Every wheel hub on a tracked carrier needs a cover that keeps mud and water off its bearing and stops the bearing's outer ring from creeping out. There are 28 hubs on a machine, so 1,400 covers a year. Measured from the hub's flat outer face, the 47 mm outer ring lies 3 mm down in its bore, and the axle's end with a 24 mm hexagon nut stands 9.8 mm up. The hub has three screw holes on a 33.5 mm radius, for 4 or 4.2 mm screws, and openings in its face begin at a 47 mm radius. On the two top rollers a rim stands 3 mm up round the face, 83 mm across inside. On the inner wheels, the hull's side is 33 mm away. Stones and branches knock against the cover, from -20 to 55 °C.

With 1,400 identical pieces a year a mould pays, and PA6 with 30% glass stands up to knocks and doesn't rust. One shape serves every hub.

The flange is 80 mm across and 3.5 mm thick, so it seats well round the screws, stays clear of the openings and goes inside the top rollers' rim with 1.5 mm to spare all round. Its three 4.6 mm holes pass either screw size. Under it a lip goes 2.8 mm into the bore and ends 0.2 mm above the bearing. It is 45.9 mm across outside and 40.5 mm inside, so it can only meet the outer ring.

A flange laid dry on the hub would keep out mud but not water, which creeps under it to the bearing. So each cover goes on with a 2 mm bead of neutral-cure silicone sealant under its flange, laid on a 58 mm circle, between the bore and the screws. What squeezes inward meets the lip, and a neutral cure gives off no acid to rust the bearing. Whenever a cover has been off, the old sealant is scraped away and a fresh bead laid.

The dome stands 18 mm high with a 3 mm roof. That leaves 5 mm over the axle's end inside, and 15 mm to the hull outside. The dome tapers and nothing is undercut, so a simple two-part mould opens along the axis.

CAD program (CadQuery, mm):

```python
"""Hub cap."""

import cadquery as cq

RIM_W, DISC_GAP, FACE_RECESS = 26, 68, 3
WHEEL_BEARING = (20, 47, 20.6, 28.6)  # 3204-2RS: bore, outside, width, inner ring
CAP_SEAT = DISC_GAP / 2 + RIM_W - FACE_RECESS
BEARING_OUT = CAP_SEAT - 3  # from the track's middle
CAP_D, CAP_T, CAP_BOSS_D, CAP_H, CAP_WALL = 80, 3.5, 52, 18, 3
CAP_SCREW_R = 33.5
CAP_SCREWS = 3
CAP_HOLE = 4.6


def turned(*outline):
    """A half section of (radius, z) points, to revolve about Z."""
    return cq.Workplane("XZ").polyline(outline).close()


def make_hub_cap():
    """Its flange lies on z = 0, on a bead of sealant inside the screws; the lip under it keeps the bearing's outer ring in."""
    r, lip, inside = CAP_BOSS_D / 2, CAP_SEAT - BEARING_OUT - 0.2, WHEEL_BEARING[1] / 2 - 0.25 - CAP_WALL
    return (
        turned((0, CAP_H), (0, CAP_H - CAP_WALL), (inside - 1.5, CAP_H - CAP_WALL), (inside - 0.5, CAP_H - CAP_WALL - 1), (inside, -lip), (inside + CAP_WALL - 0.3, -lip),
               (inside + CAP_WALL, 0), (CAP_D / 2, 0), (CAP_D / 2 - 0.05, CAP_T - 0.6), (CAP_D / 2 - 0.7, CAP_T), (r, CAP_T), (r - 1, CAP_T + 1), (r - 1.5, CAP_H - 1.5), (r - 3, CAP_H))
        .revolve(360, (0, 0, 0), (0, 1, 0))
        .copyWorkplane(cq.Workplane("XY", origin=(0, 0, CAP_T)))
        .polarArray(CAP_SCREW_R, 0, 360, CAP_SCREWS)
        .hole(CAP_HOLE)
    )


result = make_hub_cap()
```
